Each jaw of a roll clamp has two of these side by side, 480 a year in all, joined by a 31.8 mm hub at the pivot and by a bent steel shoe, 47 mm wide and 6.35 thick, between them. From the pivot, with x forward and y outward, a 12 mm pin for the closing link lies at −51, 0 and a 160 mm roll's centre at 115, −72. The shoe's inner faces form a vee that opens toward the roll: legs at 45 degrees, 108 mm long from an apex at 115, 49, rounded inside to 55 mm. The jaws take rolls of 145 to 160 mm. Two rubber pads, one on each leg, press the roll with up to 3.5 kN on the rear leg and 3 kN on the front one, and the link pushes outward with 9.9 kN.

The front leg is a hook: its pad tries to bend the vee open at the bottom. There the lever is about 68 mm on the smallest roll, so 3 kN gives roughly 200 N m. A bent strip alone would yield, so the plates stand on edge beside it as flanges. They follow the shoe's inner face and are 16 mm deep at the bottom of the vee, narrowing to 14 at the hook's tip. With the shoe between them the section has about 900 mm³, and the stress is near 220 MPa. That calls for S355.

The plate is 7.9 mm thick and laser-cut, since the curved outline then needs no machining. Round the pivot it swells to a 23 mm radius, which leaves 7 mm outside the hub's hole. That hole is 0.3 mm loose for welding.

The tail has a 15 mm radius. Its pin hole is reamed to 11.97 mm through the welded pair, so the pin is gripped and lies square.

The part in CadQuery (millimetres):

```python
"""Jaw plate. x points forward and y outward; the pivot lies at 325, 72 and the roll's centre at 440, 0."""

from math import asin, atan2, cos, degrees, hypot, radians, sin
import cadquery as cq

INCH = 25.4
T8 = 7.94
LEAD = 0.5
PRESSED = {8: 7.98, 12: 11.97, 16: 15.97}  # undersize reamers, for the hole that keeps a dowel
ROLL_X = 440
ROLL_D = 160
JAW_PIVOT = (325, 72)
JAW_TAIL = (274, 72)
JAW_HUB_D = 1.25 * INCH
VEE = 45
VEE_LEG = 108
VEE_R = 55
VEE_DEEP = 16
PAD_T = 6
SQUEEZE = 0.4  # of the pads on the roll
LINK_PIN_D = 12


def polar(r, angle):
    return r * cos(radians(angle)), r * sin(radians(angle))


def turned_by(point, angle, about=(0, 0)):
    x, y = polar(hypot(*point), degrees(atan2(point[1], point[0])) + angle)
    return about[0] + x, about[1] + y


def wrap(circles):
    """The outline that runs anticlockwise round circles (x, y, r); a negative r is a hollow, 0 a corner."""
    runs = []
    for (x0, y0, r0), (x1, y1, r1) in zip(circles, circles[1:] + circles[:1]):
        heading = atan2(y1 - y0, x1 - x0) + asin((r0 - r1) / hypot(x1 - x0, y1 - y0))
        out = cq.Vector(sin(heading), -cos(heading))
        runs.append((cq.Vector(x0, y0) + out * r0, cq.Vector(x1, y1) + out * r1))
    start = runs[0][0]
    outline = cq.Workplane("XY").moveTo(start.x, start.y)
    for (_, b), (c, _) in zip(runs, runs[1:] + runs[:1]):
        outline = outline.lineTo(b.x, b.y)
        if (c - b).Length > 1e-6:
            outline = outline.tangentArcPoint((c.x, c.y), relative=False)
    return outline.close()


VEE_APEX = (ROLL_X, (ROLL_D / 2 + PAD_T - SQUEEZE) / cos(radians(VEE)))


def vee_point(leg, along, out=0):
    """So far from the apex along the vee's rear (-1) or front (1) leg, and so far outside the shoe's inner face."""
    return turned_by((leg * along, out), -leg * VEE, VEE_APEX)


middle = (VEE_APEX[0], VEE_APEX[1] - VEE_R / cos(radians(VEE)))
pressed_d = PRESSED[LINK_PIN_D]

result = (
    wrap([(*JAW_TAIL, 15), (*JAW_PIVOT, 23), (*vee_point(-1, VEE_LEG), 0), (*middle, -VEE_R), (*vee_point(1, VEE_LEG, 2), 2),
          (*vee_point(1, VEE_LEG, VEE_DEEP - 4), 2), (*middle, VEE_R + VEE_DEEP)])
    .extrude(T8)
    .faces(">Z").workplane(origin=(0, 0, 0))
    .pushPoints([JAW_PIVOT]).hole(JAW_HUB_D + 0.3)
    .pushPoints([JAW_TAIL]).cskHole(pressed_d, pressed_d + 2 * LEAD, 90)
)
```
